The free end of a vacuum robot's brush roller needs a plug that carries its bearing pin. Distances are from the roller's outer end face, inward positive.

- The roller's aluminium tube starts at 2.5 mm. It is 19.05 mm outside and 17.25 mm inside.
- Over the tube lies a rubber sleeve 22 mm across, with blades out to radius 19.2 mm.
- The pin is steel, 3 × 16 mm, and must stand out 6.5 mm. It runs in a fixed bush, 4 mm long, whose face is at −0.5 mm.
- The roller turns at 1,200 rpm with up to 8 N sideways at the bush.
- Hair winds on to the roller and must be kept from the bush.
- The plug stays in the tube for life.
- Yearly need: 50,000.

Hair creeps along a roller until something stops it, so the plug begins with a flange 31 mm across and 2.5 mm thick. It stands 4.5 mm proud of the rubber sleeve but stays inside the blades' sweep.

Behind it an 8.5 mm spigot is glued into the tube. It tapers from 17.31 to 17.15 mm, so it starts easily and ends as a light press that centres it. The pin is pressed 9.5 mm deep into a blind 2.97 mm hole. That is long against the 2.5 mm from the end face to the middle of a 4 mm bush, so 8 N barely loads the plastic.

ABS bonds well and holds size. A solid spigot would sink as it cools, so a ring-shaped core leaves about 2 mm round the pin and 1.8 mm at the outside.

CAD program (build123d, mm):

```python
"""Roller idle end."""

from build123d import *

DRAFT = 0.6
D_CORE_BORE = 17.25
CUT = Mode.SUBTRACT


def outline(points, r=0):
    """A closed sketch through the points, its corners rounded by r."""
    area = sum(a[0] * b[1] - b[0] * a[1] for a, b in zip(points, [*points[1:], points[0]]))
    face = Face(Wire.make_polygon([(*p, 0) for p in (points if area > 0 else points[::-1])]))
    return face.fillet_2d(r, face.vertices()) if r else face


def disc(at, d):
    return Face(Wire.make_circle(d / 2, Plane((*at, 0))))


def discs(places, d):
    return [disc(at, d) for at in places]


def slab(sketch, z0, z1, draft=DRAFT, on=Plane.XY):
    """The sketch at z0, carried to z1; its walls lean in by the draft on the way."""
    sketch = sketch.faces()[0]
    if not draft:
        return on.location * Pos(0, 0, z0) * Solid.extrude(sketch, (0, 0, z1 - z0))
    flip = Rot(180 if z1 < z0 else 0, 0, 0)
    face = (Face.make_rect(900, 900) & (flip * sketch)).faces()[0]  # on a plane that looks up
    solid = Solid.extrude_taper(face, (0, 0, abs(z1 - z0)), draft)
    assert solid.center().Z > 0 and solid.volume > 0
    return on.location * Pos(0, 0, z0) * flip * solid


def pad(sketches, z0, z1, draft=DRAFT, on=Plane.XY, mode=Mode.ADD):
    """Extrudes sketches from z0 to z1 with draft."""
    sketches = sketches if isinstance(sketches, list) else [sketches]
    add([slab(s, z0, z1, draft, on) for s in sketches], mode=mode)


def pocket(sketches, z0, z1, draft=DRAFT, on=Plane.XY):
    """Cuts sketches from their mouth at z0 to z1 with draft."""
    pad(sketches, z0, z1, draft, on, CUT)


def holes(places, d, z0, z1, on=Plane.XY):
    pocket(discs(places, d), z0, z1, 0, on)


def spun(profile, at=(0, 0)):
    """A profile of (r, z) points, or its sketch, revolved about an upright axis."""
    sketch = outline(profile) if isinstance(profile, list) else profile
    return Pos(*at) * Rot(0, 0, 90) * Solid.revolve(Plane.XZ * sketch, 360, Axis.Z)


def turn(profile, at=(0, 0), mode=Mode.ADD):
    add(spun(profile, at), mode=mode)


O = (0, 0)


def web(r_hub, r_rim, z0, z1):
    """Cuts a ring-shaped recess between r_hub and r_rim, from its mouth at z0 to z1."""
    turn([(r_hub, z0), (r_rim, z0), (r_rim - 0.1, z1), (r_hub + 0.1, z1)], mode=CUT)


ROLLER_END = 2.5


def roller_end():
    """A flange that keeps hair off the bearing, and a spigot in the core."""
    turn([(0, 0), (15.5, 0), (15.5, ROLLER_END), (D_CORE_BORE / 2 + 0.03, ROLLER_END), (D_CORE_BORE / 2 - 0.05, 10.5), (D_CORE_BORE / 2 - 0.5, 11), (0, 11)])


with BuildPart() as part:
    roller_end()
    holes([O], 2.97, 0, 9.5)
    web(3.6, 6.8, 11, ROLLER_END)

result = part.part
```
